At the far end of a ball-screw axis, a block must guide the screw's free end, close the body and stop the slider. All sizes run from a 5 mm dowel in the base's floor, outward positive: the floor ends at +7.5, in a trough 33.3 mm wide, and has a hole for an M4 screw 12 mm to each side of the dowel; the screw's axis lies 19.5 mm up, with a 15 x 5 mm bearing from -4.5 to +0.5 that must slide with heat and a journal that ends at +2.5; the rail and a 30 mm wide guide block, 11.5 mm high, come as far as -6.5; side covers 33 mm apart inside, with tops 40.5 mm up and 3 mm thick lips there that leave a slot of 24 mm, end at -2.8 and need M2.5 threads at -6.8, level with the screw; and a sealing strip is clamped on top by two M2.5 at -7.3, 17 mm apart. A bumper on its inner face, at -9.5, passes on 3.2 kN about 24 mm above the floor, and 200 blocks a year are wanted.

Bearing bore, dowel hole and sole must agree closely, so the block is milled and bored from 6061-T6.

A tongue 33 mm wide stands between the covers and carries their screws and the strip's. Its top 5.2 mm is only 23.6 mm wide, to pass between the covers' lips. Behind it a 10 mm plate, 37 mm wide, closes the end. The tongue's underside is cut away for 5 mm of its length and up to 15 mm above the floor, so rail and guide block run in beneath it.

The bore is 15 mm wide and 13 mm deep. It leaves 1 mm behind the journal for sliding, and 4 mm of closed wall.

The dowel takes the crash force, but the force also tips the block over its rear edge. Two M4 from below, 7.5 mm from that edge, then carry 3,200 × 24 / 7.5 / 2 = 5.1 kN each. That is high for M4, and has to be proved by test.

The model, in FreeCAD:

```python
"""X end block.

x runs outward from the plate's inner face, and z up from the base's underside: the dowel stands at x = 2.5, and the floor lies at z = 6.5.
"""

import FreeCAD as App
import Part
from FreeCAD import Vector

PITCH = {2: 0.4, 2.5: 0.45, 3: 0.5, 4: 0.7, 5: 0.8}  # ISO 261 coarse threads
REAM_STOCK, REAM_ROOM = 0.2, 0.6  # a reamed hole is drilled this much smaller and, if blind, deeper
PRESS = 0.02
EDGE_BREAK = 0.3  # on cut edges, and as the lead-in of dowel holes
SIDE_WALL, SIDE_BEVEL, SIDE_SCREW_X = 2, 1.5, 4.3
LIP = 3
COVER_FOOT = 2
RAIL_GROOVE, CREST_R = 0.5, 2.2
TONGUE_L = 7
KEY_PIN_D, KEY_PIN_L = 5, 10  # dowels that take the thrust from motor housing and end block into the base
IDLE_BEARING = (6, 8.9, 15, 5)  # 696
IDLE_BORE = 13  # the idle bearing floats in its bore
BUMPER_LEG = 4.5


class Module:
    """The sizes of one linear module, and those that follow from them."""

    def __init__(m, narrow, ledge, top, axis, end_plate, clamp_l, clamp_y, undercut, seat, slot):
        m.narrow, m.top, m.axis = narrow, top, axis
        m.end_plate, m.clamp_y, m.undercut = end_plate, clamp_y, undercut
        m.channel = narrow - 2 * SIDE_WALL
        m.floor = seat + RAIL_GROOVE
        m.deck = ledge - COVER_FOOT
        m.clamp_x = clamp_l / 2 + 0.3
        m.sole_x = undercut - TONGUE_L + 4.5
        m.crest, m.tongue_top = slot - 0.4, top - LIP - CREST_R
        m.foot_y = m.channel / 2 - 4.5
        m.plate_low = m.deck + 0.1


X = Module(
    ledge=20, narrow=37, top=47, axis=26,
    end_plate=10, clamp_l=9, clamp_y=8.5,
    undercut=5,
    seat=6,
    slot=24,
)
UP = Vector(0, 0, 1)
DOWN = Vector(0, 0, -1)
AHEAD = Vector(1, 0, 0)
SIDES = (-1, 1)


def rod(at, way, d, length):
    return Part.makeCylinder(d / 2, length, at, way)


def funnel(at, way, mouth, d):
    return Part.makeCone(mouth / 2, d / 2, (mouth - d) / 2, at, way)


def reamed(at, way, d, depth):
    return [
        rod(at, way, d, depth),
        rod(at, way, d - REAM_STOCK, depth + REAM_ROOM),
        funnel(at, way, d + 2 * EDGE_BREAK, d),
    ]


def tapped(at, way, size, depth):
    return [rod(at, way, size, depth)]


def blind(at, way, size, thread):
    return [rod(at, way, size - PITCH[size], thread + 3 * PITCH[size]), rod(at, way, size, thread)]


def about(size, middle=0):
    return middle - size / 2, middle + size / 2


def slab(xs, ys, zs):
    return Part.makeBox(xs[1] - xs[0], ys[1] - ys[0], zs[1] - zs[0], Vector(xs[0], ys[0], zs[0]))


def bore_seat(at, way, d, depth, lead_in=0.5):
    return [rod(at, way, d, depth), funnel(at, way, d + 2 * lead_in, d)]


def drill(shape, *groups):
    for group in groups:
        for tool in group:
            shape = shape.cut(tool)
    return shape


def tongue(m, xs):
    """The part of a housing or end block that stands between the side covers and carries the strip's end."""
    side, crest = m.channel / 2, m.crest / 2
    section = [
        (-side, m.floor), (side, m.floor), (side, m.tongue_top), (crest, m.tongue_top),
        (crest, m.top), (-crest, m.top), (-crest, m.tongue_top), (-side, m.tongue_top),
        (-side, m.floor),
    ]
    outline = Part.makePolygon([Vector(xs[0], y, z) for y, z in section])
    body = Part.Face(outline).extrude(Vector(xs[1] - xs[0], 0, 0))
    corners = [
        e for e in body.Edges
        if abs(abs(e.CenterOfMass.y) - crest) < 1e-4 and abs(e.CenterOfMass.z - m.tongue_top) < 1e-4
    ]
    return body.makeFillet(CREST_R, corners)


def tongue_holes(m, way, bore):
    x = way * SIDE_SCREW_X
    depth = (m.channel - bore) / 2 + 0.3
    holes = []
    for s in SIDES:
        holes += blind(Vector(way * m.clamp_x, s * m.clamp_y, m.top), DOWN, 2.5, 5.2)
        holes += tapped(Vector(x, s * m.channel / 2, m.axis), Vector(0, -s, 0), 2.5, depth)
    return holes


def end_block_holes(m):
    holes = tongue_holes(m, -1, IDLE_BEARING[2])
    for s in SIDES:
        holes += blind(Vector(m.sole_x, s * m.foot_y, m.floor), UP, 4, 10.5)
    holes += reamed(Vector(m.sole_x, 0, m.floor), UP, KEY_PIN_D - PRESS, KEY_PIN_L / 2)
    return holes


m = X

plate = slab((0, m.end_plate), about(m.narrow), (m.plate_low, m.top))
top_edges = [
    e for e in plate.Edges
    if abs(abs(e.CenterOfMass.y) - m.narrow / 2) < 1e-4 and abs(e.CenterOfMass.z - m.top) < 1e-4
]
plate = plate.makeChamfer(SIDE_BEVEL, top_edges)

p = plate.fuse(tongue(m, (-TONGUE_L, m.end_plate))).removeSplitter()
p = p.cut(slab((-TONGUE_L, m.undercut - TONGUE_L), about(m.channel), (m.floor, m.axis - BUMPER_LEG)))  # room for rail and block
p = drill(
    p,
    bore_seat(Vector(-TONGUE_L, 0, m.axis), AHEAD, IDLE_BEARING[2], IDLE_BORE),
    end_block_holes(m),
)

result = p.removeSplitter()
Part.show(result)
```
